- Upright guide for the arm that lifts a sampling needle, 61 mm up and down.
- Datum: top face of the lower steel plate, on the rod's axis.
- The upper plate's underside is at z = 114.5. Both plates are 1.5 thick with a 3.2 hole on the axis; the rod should also tie them together.
- The arm has a 10 mm bore for two plain plastic bushes, each 10 long, centres 16 apart. With the needle down their middle is at z = 28.5.
- Side load there: two opposite forces of 165 N, one on each bush.
- The needle stands 40 from the axis and should lean by less than 0.1 through the rod's bending.
- Dry indoor air, some solvent vapour; many thousand strokes a year.
- Quantity: 3,000 a year.

Bending decides the diameter. The two forces make a couple of 165 × 16 = 2,640 N mm. With 8 mm, and the ends taken as hinged in the thin plates, the rod leans about 0.001 rad there, which is 0.04 mm at the needle. With 6 mm it would be 3.2 times as much, about 0.13 mm, over the limit. The stress in 8 mm is at most 2,640 / 50.3 = 52 MPa. An 8 mm rod also leaves the bushes a 1 mm wall in their bore.

I take ground, hardened shafting, which already has the surface that plastic bushes want. It only needs cutting to 114.5 mm, facing, 0.5 mm chamfers and threads, all on a lathe.

Each end has an M3 thread 8 mm deep on the axis. Screws through the plates pull them against the rod's faces, so it works as a strut as well as a guide. The 0.2 mm of play in the plates' holes lets the rod settle in line with the arm before it is tightened.

The part in build123d (millimetres):

```python
"""Needle rod."""

from functools import cache
from build123d import *

FRAME_SHEET = 1.5
NUT_D = 12
TOWER_Z = (55.5, 174.5)
BRACKET_Z = 57
NEEDLE_ROD_D = 8
ROD_THREAD = 8
PORT_THREAD = 4.83
PORT_PITCH = 0.794
UNC4 = 2.84  # 4-40 UNC
PITCH = {2: 0.4, 2.5: 0.45, UNC4: 0.635, 3: 0.5, 4: 0.7, PORT_THREAD: PORT_PITCH, NUT_D: 1}
WAYS = {"+X": (1, 0, 0), "-X": (-1, 0, 0), "+Y": (0, 1, 0), "-Y": (0, -1, 0), "+Z": (0, 0, 1), "-Z": (0, 0, -1)}


def place(at, way="+Z", turn=0):
    """A location at a point, with its z axis along a way, turned about it."""
    z = Vector(WAYS.get(way, way)).normalized()
    x = Vector(0, 1, 0) if abs(z.X) > 0.99 else Vector(1, 0, 0) - z * z.X
    return Plane(Vector(at), x_dir=x, z_dir=z).location * Rot(0, 0, turn)


def outline(*corners):
    """A polygon; a corner (u, v, r) is rounded."""
    points = [c[:2] for c in corners]
    area = sum(a[0] * b[1] - a[1] * b[0] for a, b in zip(points, points[1:] + points[:1]))
    with BuildSketch() as s:
        Polygon(*(points if area > 0 else points[::-1]), align=None)
        for u, v, r in (c for c in corners if len(c) > 2):
            fillet(s.vertices().sort_by_distance((u, v, 0))[0], r)
    return s.sketch


def turned(*profile, at=Location(), mode=Mode.ADD):
    """Revolves a closed profile of (diameter, z) about the z axis of a location."""
    section = Plane.XZ * outline(*[(p[0] / 2, *p[1:]) for p in profile])
    add(Solid.revolve(section.face(), 360, Axis.Z).moved(at), mode=mode)


def drilled(at, way, d, depth):
    """A blind hole that ends in the drill's point."""
    turned((0, -1), (d, -1), (d, depth), (0, depth + 0.3 * d), at=place(at, way), mode=Mode.SUBTRACT)


def tapped(at, way, d, depth):
    """A blind thread, drilled three pitches deeper."""
    turned((0, -1), (d, -1), (d, depth), (0, depth), at=place(at, way), mode=Mode.SUBTRACT)
    drilled(at, way, round(d - PITCH[d], 1), depth + 3 * PITCH[d])


def rod(d, length):
    turned((0, 0), (d - 1, 0), (d, 0.5), (d, length - 0.5), (d - 1, length), (0, length))


@cache
def make_needle_rod():
    """Screwed tight between the lower and the upper plate, it guides the arm and ties the plates together."""
    length = TOWER_Z[1] - BRACKET_Z - 2 * FRAME_SHEET
    with BuildPart() as p:
        rod(NEEDLE_ROD_D, length)
        tapped((0, 0, 0), "+Z", 3, ROD_THREAD)
        tapped((0, 0, length), "-Z", 3, ROD_THREAD)
    return p.part


result = make_needle_rod()
```
